We need the seal between a robot joint's housing and its plastic lid, 12,000 a year. The housing is a round barrel, 116 mm outside and 109.4 mm inside at the rim, give or take 1 mm with its draft. The rim is cut off flat at 22.5° to square, and the lid's rim lies parallel to it. The lid's edge overhangs to 119.2 mm diameter, seen along the barrel; stay inside that. The lid rests on four posts of its own, which fix the gap between the rims at 1.4 mm. Four M3 screws hold it, so the seal must not need much force. It should stay on the lid when a technician opens it. Dust and splashing water outside, 0 to 50 °C.

A round barrel cut at 22.5° has an elliptical rim, but the rim is flat, so a flat gasket will do. I cut it on a steel-rule die from self-adhesive closed-cell EPDM foam, which keeps water out and yields under four small screws. A moulded ring would need a mould and still have to be glued.

The sheet is 2 mm thick. In the 1.4 mm gap it is squeezed by 30%, enough to follow a cast rim and a moulded lid. Seen along the barrel, the ring runs from 110 to 116.6 mm. It covers the housing's land to within a millimetre of the inner edge, passes the outer edge by 0.3 mm, and stays under the lid's overhang. In the sheet's own plane that makes an ellipse of 126.2 × 116.6 mm outside and 119.1 × 110 mm inside.

CAD program (build123d, mm):

```python
"""Large lid gasket."""

import math
from build123d import *

BOARD_T = 1.6
RIM_SLOPE = 22.5
GASKET_T = 2
STAR_T = 1.5
LINING_T = 0.5
CLUTCH_PLATE_T = 0.8
CLUTCH_SPRING_H = 1
CLUTCH_NUT_H = 2
READER_GAP = 1.6
OUTPUT_READER_IN, MOTOR_READER_OUT = 1, 0.5  # each side-shaft reader lies by its ring's outer edge, where the field turns in the chip's plane


class Joint:
    """The heights of a module's parts, stacked up from the output end."""

    def __init__(j):
        j.z_bearing = j.z_spline + j.spline_h
        j.z_hat = j.z_bearing + j.roller_h
        j.z_seat = j.z_hat + j.hat_t
        j.z_front = j.z_seat + j.seal_h + 1.5
        j.z_stack = j.z_front + j.ball_h + 2
        j.z_rear = j.z_stack + j.stack_h + 2
        j.z_plate = j.z_stack + j.stack_h + j.winding_h + 1.5
        j.z_lip = j.z_rear + j.ball_h + j.preload_h
        j.z_deck = j.z_lip + 1.5
        j.z_clutch = j.z_deck + 0.5
        j.z_star = j.z_clutch + CLUTCH_PLATE_T + LINING_T
        j.z_spring = j.z_star + STAR_T + LINING_T + CLUTCH_PLATE_T
        j.z_nut = j.z_spring + CLUTCH_SPRING_H
        j.z_thread_top = j.z_nut + CLUTCH_NUT_H
        j.z_solenoid = j.z_star + STAR_T + 1.5
        j.z_shaft_top = j.z_thread_top + 2.2
        j.z_rings = j.z_shaft_top + 3.2
        j.z_board = j.z_rings + READER_GAP
        j.z_parts = j.z_board + BOARD_T
        j.z_tie = j.z_parts + 3
        j.z_cam = j.z_spline + 2
        j.z_shaft = j.z_cam + j.seal_h + 1
        j.output_reader_r, j.motor_reader_r = j.output_ring_r - OUTPUT_READER_IN, j.motor_ring_r + MOTOR_READER_OUT


class Large(Joint):
    name = "Large"
    r, wall, port_r = 58, 3.3, 57.3
    end, out, shoulder, port = 61.3, 69, 62, 69  # housing's end, output face, port's shoulder, port's face
    rim_z, crown_z, crown_r, crown_slope, lid_edge = 36.5, 66, 800, 8, 11
    z_spline, spline_h, spline_r, pitch_r = -60, 10, 42.5, 32  # size 25 gear
    roller_h, race_r, gear_r, hat_t = 15, 45, 55, 3
    screw, screws, out_circle, gear_circle, gear_screw, out_thread = 4, 12, 38, 51, 25, 11.4
    web, seal_r, seal_h, journal_r, ball_r, ball_h, preload_h = 4, 18.5, 4, 15, 21, 7, 2
    stator_r, gap_r, rotor_r, stack_h, winding_h, sleeve = 35, 25.5, 20, 25, 5, 3
    nose_r, tail_r, bore_r, tube_r, tube_bore_r, bus_d = 13.5, 12.5, 10.25, 9.5, 8, 3.4
    clutch_r, brake_r, brake_angle, shoulder_relief = 17.5, 34, 105, 0
    clutch_t, waves = 0.4, 4  # 120 N on two linings: set to slip at 130 N m, over the 107 to be held and under the gear's 157
    preload_t = 0.5  # this spring keeps the rotor seated against the wave generator's thrust
    output_ring_r, motor_ring_r, ring_seat_r, readers = 15, 22, 12, (0, 130)
    plate_r, plate_circle, plate_angle, board_r, lead_angle = 52.5, 40, 75, 52.5, 285
    post_circle, posts = 48.5, {45: 20, 135: 15, 225: 15, 315: 20}  # angle: length of the standoff
    sockets = {"J1": (40, 45), "J2": (22, 78), "J3": (30, -17), "J4": (34, 20), "J5": (35, 270), "J6": (36, 150)}  # radius and angle
    port_bore_r, port_hole_r, port_ribs = 40.5, 12, 16
    rib_w, plate_t, port_hole_rise = 2.5, 4, 10


LARGE = Large()
CUT = Mode.SUBTRACT


def cos(degrees):
    return math.cos(math.radians(degrees))


j = LARGE

with BuildPart() as gasket:
    with BuildSketch():
        Ellipse((j.r + 0.3) / cos(RIM_SLOPE), j.r + 0.3)
        Ellipse((j.r - 3) / cos(RIM_SLOPE), j.r - 3, mode=CUT)
    extrude(amount=GASKET_T)

result = gasket.part
```
